A hinge pin for the two ends of a manipulator's lift cylinder; one design must serve both.

- Upper end: a rod end with a 25 mm eye, 31 mm wide, between two plates 15 mm thick. A loose spacer ring, 4.5 mm long, fills the gap on each side of the eye.
- Lower end: a lug with 25 mm bushes between two ears 20 mm thick.
- At both ends the outer faces are 70 mm apart, symmetrical about the middle, and all holes are 25 mm.
- A flat cap covers each hole from outside. Caps and pin must hold each other in place, and the pin shouldn't turn in the plates.
- Load: up to 15.3 kN across the pin, nearly steady, while the hinge swings slowly.
- It must come out by hand tools for service. 400 a year.

The eye fixes the diameter, so I check it and then choose the steel. At the wider upper hinge each plate takes 7.65 kN, 19.75 mm from the middle of its half of the eye. That is 151 N·m on a 25 mm section, or 99 MPa. C45 carries this without heat treatment.

I turn the pin to 24.97 mm, a sliding fit that goes in and out by hand, and black it against rust. Its length is 69.4 mm, 0.6 mm less than the 70 mm over the plates. When the screws are tightened, the caps therefore seat on the plates and nip them, and friction keeps the pin from turning.

Each end has an M10 thread, 20 mm deep, for the cap's screw. With the cap off, a screw in the same thread draws the pin. Chamfers of 1 mm help it find the far hole.

CAD program (CadQuery, mm):

```python
"""Eye pin."""

import math
import cadquery as cq

PITCH = 1.5  # M10
SLIP = 0.03  # comes off pins and pilots
PIN_THREAD = 2  # in diameters
TAIL_OUT = 35
EYE_D = 25


def tan(degrees):
    return math.tan(math.radians(degrees))


def tap_drill(d):
    return d - PITCH


def drill_depth(depth):
    return depth + 3 * PITCH


def tapped(d, depth):
    """A blind thread down from z = 0, in its tap drill's hole."""
    drill_r = tap_drill(d) / 2
    deep = drill_depth(depth)
    return (
        cq.Workplane("XZ")
        .polyline([
            (0, 3),
            (d / 2, 3),
            (d / 2, -depth),
            (drill_r, -depth),
            (drill_r, -deep),
            (0, -deep - drill_r / tan(59)),
        ])
        .close()
        .revolve(360, (0, 0, 0), (0, 1, 0))
    )


d = EYE_D
length = 2 * TAIL_OUT - 0.6
screw = 10

thread = tapped(screw, PIN_THREAD * screw).translate((0, 0, length / 2))

pin = (
    cq.Workplane("XY")
    .circle((d - SLIP) / 2)
    .extrude(length / 2, both=True)
    .faces("<Z or >Z")
    .edges()
    .chamfer(1)
    .cut(thread)
    .cut(thread.mirror("XY"))
)

result = pin
```
